- A breaker's handle swings in a slot in the front. This loose piece and the skirt on the handle must together keep that slot closed to fingers in every position.
- Datum: the handle's axis, horizontal; angles from straight out, radii in mm.
- Slot: 14 mm wide, 24.9° up and 24.4° down, in a curved face of radius 43.9.
- Handle: grip 6 x 13 mm, moving 20.5° each way. Its skirt has radius 42 and reaches 28.4° each side of the grip.
- The grip moves the piece up; its own weight brings it down. Stops in the case allow 10.8° each way.
- Room across: 33 mm; but only 18.2 mm where the piece dips below 32.5 mm from the axis.
- A finger may push with 30 N.
- It must never jam the handle. 100,000 a year.

If this piece simply followed the grip, it would have to reach 24.9 + 20.5 = 45° each side and would swing to 66°, deep into the case. I give it a window 21.5 mm long instead, so that the grip travels partly alone and the handle's skirt closes the window from behind.

It is an arch of 43.7 mm radius and 1.5 mm thickness, which leaves 0.2 mm of play to the skirt and to the case. At 53.5 mm long, its lower end still laps the slot's edge by about 2 mm with the handle fully up.

The ends are 17.4 mm wide to pass the 18.2 mm opening. Beside the 13.8 mm window that width would leave strips of only 1.8 mm. Wings 31 mm wide and 36 mm long make them 8.6 mm, and are short enough to stay above the narrow part.

Injection moulded polycarbonate is light, insulating and tough. I expect an end to give about 2.8 mm under 30 N; to be tested.

CAD program (FreeCAD, mm):

```python
"""Shutter. Rides on the skirt; the grip lifts it and it slides back by its weight, so that the two always cover the handle's opening."""

import FreeCAD as App
import Part
from FreeCAD import Vector

DEPTH = 80.3
GRIP_W = 13
SKIRT_W = 17.4
SHUTTER_R = 43.7
SHUTTER_T = 1.5
SHUTTER_L = 53.5
WINDOW_L = 21.5
WING_L = 36
WING_W = 31


def arch(radius, thickness, length, width=SKIRT_W):
    """Extrudes the crown of a drum about the handle's axis, here Y; Z points straight out of the breaker and X up."""
    base = Vector(0, -width / 2, 0)
    axis = Vector(0, 1, 0)
    drum = Part.makeCylinder(radius, width, base, axis)
    drum = drum.cut(Part.makeCylinder(radius - thickness, width, base, axis))
    return drum.common(Part.makeBox(length, width, DEPTH, Vector(-length / 2, -width / 2, 0)))


shutter = arch(SHUTTER_R, SHUTTER_T, SHUTTER_L)
shutter = shutter.fuse(arch(SHUTTER_R, SHUTTER_T, WING_L, WING_W))  # wings carry the ends past the window
shutter = shutter.removeSplitter()

window_w = GRIP_W + 0.8
window = Part.makeBox(WINDOW_L, window_w, 2 * DEPTH, Vector(-WINDOW_L / 2, -window_w / 2, -DEPTH))
shutter = shutter.cut(window)

result = shutter
Part.show(result)
```
